A small air gripper has two fingers on parallel pivots 16 mm apart, and we can afford one tool for both. From the pivot axis, take x toward the tip and z outward.

The finger turns on a 2.97 mm shaft in a slot 8 mm wide, from 15° out to 5° in. A 3.96 mm roller, 4 long, drives it. That roller moves straight along z = -8, from x = 2.1 to -0.7, inside a 4.2 mm slot in a 6.8 mm rod, and the other finger reaches the same roller from the far side. A second roller, 4.6 x 5 on a 2 x 7.8 needle, sits at x = -2.9, z = 4.5 and is pushed forward.

Each roller gives up to 47 N closing; the first gives 60 N opening. Customers' jaws need two M3 threads at x = 11.6 and 18.6, on a straight seat 16 long and 7 thick. Stay within 7.3 outward of the pivot behind x = 3.9. It does 180 cycles a minute in greased, open surroundings; 10,000 a year.

One tool means one shape for both sides. The arm is 1.8 mm thick and lies 0.1 mm clear of the middle plane, so a second finger turned half round fits beside it in the rod slot.

The roller's distance from the pivot varies from 8.00 to 8.28 mm, so the arm ends in an open fork, 4 mm wide. Its thinner prong is 1.6 x 1.8 mm and thickens into the fork's round root. It is stressed most where it has grown to 1.8 x 1.8 mm; 47 N at 1.75 mm from there gives about 85 MPa, which is little for hardened 420.

Fork, heel pocket and offset arm would take several milling set-ups, so at 10,000 a year I mould it in 420 stainless. It is then tapped and hardened for wear, and the sides and fork are ground and the pivot bore honed.

The heel pocket is 5.4 mm wide for the 5 mm roller and leaves a 1.25 mm cheek on each side for the needle. The finger is 7.9 mm wide, so the slot walls guide it. Both jaw seats are countersunk, so a jaw can go on either face.

The model, in build123d:

```python
"""Finger."""

from math import acos, atan2, degrees, hypot
from build123d import *

EDGE = 0.3  # edge break and lead-in
SMALL_EDGE = 0.15
SLOT_W = 8
PIVOT_D = 3
FINGER_L, FINGER_T, FINGER_W, TIP_EDGE, SIDE_EDGE = 22.6, 7, SLOT_W - 0.1, 0.6, 0.4
SEAT_X = FINGER_L - 16
JAW_M, JAW_FIRST, JAW_PITCH, JAW_SINK = 3, 4, 7, 4.2
JAW_HOLES = [FINGER_L - JAW_FIRST, FINGER_L - JAW_FIRST - JAW_PITCH]
NECK_Z, NECK_X, WAIST_X, HUB_R = 3.3, 5.5, 3.4, 2.7
HEEL_X, HEEL_Z, HEEL_R, HEEL_FRONT, HEEL_CORNER, ROOT_R = -2.9, 4.5, 1.8, 2.8, 0.8, 1.5
HEEL_BACK = degrees(atan2(HEEL_Z, HEEL_X) + acos((HUB_R - HEEL_R) / hypot(HEEL_X, HEEL_Z)))  # normal of the heel's back
POCKET_W, POCKET_FRONT, POCKET_FLOOR, POCKET_R = 5.4, 0.7, 2.4, 0.2
RAMP_FROM, RAMP_TO = 4.5, 7  # relief beside the arm, which runs out in the jaw seat
ARM_T, ARM_Y, ARM_FRONT, ARM_BACK, ARM_L = 1.8, 1, 3.9, 3.6, 11.6
ARM_SHOULDER, ARM_KNEE, ARM_TIP = 5, 9.8, 2.8
FORK_W, FORK_ROOT = 4, 7.4
ROLLER_D = 4.6
NEEDLE_HOLE = 2.05
CORNER = (Align.MIN, Align.MIN)


def sunk_bore(d, mouth, length):
    """The room of a through hole along Z, countersunk at both ends."""
    end, sink = length / 2, (mouth - d) / 2
    with BuildPart() as hole:
        with BuildSketch(Plane.XZ):
            Polygon((0, -end), (mouth / 2, -end), (d / 2, sink - end), (d / 2, end - sink), (mouth / 2, end), (0, end), align=None)
        revolve(axis=Axis.Z)
    return hole.part


def finger_outline():
    """Jaw seat, neck, hub and heel, seen along the pivot."""
    half, crown = FINGER_T / 2, HEEL_Z + HEEL_R
    with BuildSketch(Plane.XZ) as outline:
        with BuildLine():
            heel = CenterArc((HEEL_X, HEEL_Z), HEEL_R, 90, HEEL_BACK - 90)
            hub = CenterArc((0, 0), HUB_R, HEEL_BACK, 270 - HEEL_BACK)
            Line(heel @ 1, hub @ 0)
            Polyline(hub @ 1, (WAIST_X, -HUB_R), (NECK_X, -NECK_Z), (SEAT_X - EDGE, -NECK_Z), (SEAT_X, -half),
                     (FINGER_L, -half), (FINGER_L, half), (SEAT_X, half), (NECK_X, NECK_Z), (HEEL_FRONT, NECK_Z),
                     (HEEL_FRONT, crown), heel @ 0)
        make_face()
        chamfer(outline.vertices().group_by(Axis.X)[-1], TIP_EDGE)
        fillet(outline.vertices().sort_by_distance((HEEL_FRONT, crown))[0], HEEL_CORNER)
        fillet(outline.vertices().sort_by_distance((HEEL_FRONT, NECK_Z))[0], ROOT_R)
    return outline.sketch


def arm_outline(fork):
    """The thin forked arm that reaches into the rod's slot."""
    with BuildSketch(Plane.XZ.offset(ARM_Y)) as outline:
        Polygon((0, 0), (-HUB_R, 0), (-ARM_BACK, -ARM_SHOULDER), (-ARM_BACK, -ARM_KNEE), (-ARM_TIP, -ARM_L),
                (ARM_TIP, -ARM_L), (ARM_FRONT, -ARM_KNEE), (ARM_FRONT, -NECK_Z), (NECK_X, -NECK_Z), (NECK_X, 0), align=None)
        fillet(outline.vertices().sort_by_distance((ARM_FRONT, -NECK_Z))[0], ROOT_R)
        SlotCenterPoint((0, -ARM_L), (0, -FORK_ROOT), fork, mode=Mode.SUBTRACT)
    return outline.sketch


def roller_pocket(top=FINGER_T):
    """The room for the roller between the heel's cheeks; its floor lies square to the line from pivot to roller."""
    def floor(x):
        return x, (POCKET_FLOOR * hypot(HEEL_X, HEEL_Z) - HEEL_X * x) / HEEL_Z

    rear = HEEL_X - ROLLER_D / 2
    with BuildPart() as pocket:
        with BuildSketch(Plane.XZ) as outline:
            Polygon(floor(rear), floor(POCKET_FRONT), (POCKET_FRONT, top), (rear, top), align=None)
            fillet(outline.vertices().sort_by_distance(floor(POCKET_FRONT))[0], ROOT_R)
        extrude(amount=POCKET_W / 2, both=True)
        rims = pocket.edges().filter_by(Plane.XZ)
        fillet(rims.filter_by(lambda e: e.center().X > rear + EDGE and e.center().Z < top - EDGE), POCKET_R)
    return pocket.part


def finger_blank(stock=0):
    """Jaw, hub, heel and arm, before pocket and holes, with that much stock on each side and across the fork."""
    side, half, neck = FINGER_W / 2 + stock, FINGER_T / 2, HEEL_FRONT + ROOT_R
    with BuildPart() as blank:
        # The jaw's rim is chamfered on the side away from the arm
        with BuildSketch(Plane.XZ) as jaw:
            with Locations((neck, -half)):
                Rectangle(FINGER_L - neck, FINGER_T, align=CORNER)
            chamfer(jaw.vertices().group_by(Axis.X)[-1], TIP_EDGE)
        extrude(amount=side, both=True)
        chamfer(blank.edges().group_by(Axis.Y)[-1].sort_by(Axis.X)[1:], SIDE_EDGE + stock)
        # Hub and heel
        with Locations((neck, 0, 0)):
            Box(FINGER_L, 2 * side, 2 * FINGER_T, align=(Align.MAX, Align.CENTER, Align.CENTER))
        extrude(finger_outline(), FINGER_W, both=True, mode=Mode.INTERSECT)
        # Arm, and the relief beside it
        extrude(arm_outline(FORK_W - stock), ARM_T / 2, both=True)
        with BuildSketch(Plane.XZ.offset(ARM_Y + ARM_T / 2)):
            Polygon((WAIST_X, -half), (RAMP_TO, -half), (RAMP_FROM, -HUB_R), (WAIST_X, -HUB_R), align=None)
        extrude(amount=side, mode=Mode.SUBTRACT)
    return blank.part


with BuildPart() as finger:
    add(finger_blank())
    add(roller_pocket(), mode=Mode.SUBTRACT)
    # Pivot bore and needle bore, with a lead-in on each side
    with Locations(Plane.XZ):
        add(sunk_bore(PIVOT_D, PIVOT_D + 2 * EDGE, FINGER_W), mode=Mode.SUBTRACT)
        with Locations((HEEL_X, HEEL_Z)):
            add(sunk_bore(NEEDLE_HOLE, NEEDLE_HOLE + 2 * SMALL_EDGE, FINGER_W), mode=Mode.SUBTRACT)
    # Threads for the user's jaw, countersunk on both seats
    with Locations(*[(x, 0) for x in JAW_HOLES]):
        add(sunk_bore(JAW_M, JAW_SINK, FINGER_T), mode=Mode.SUBTRACT)

result = finger.part
```
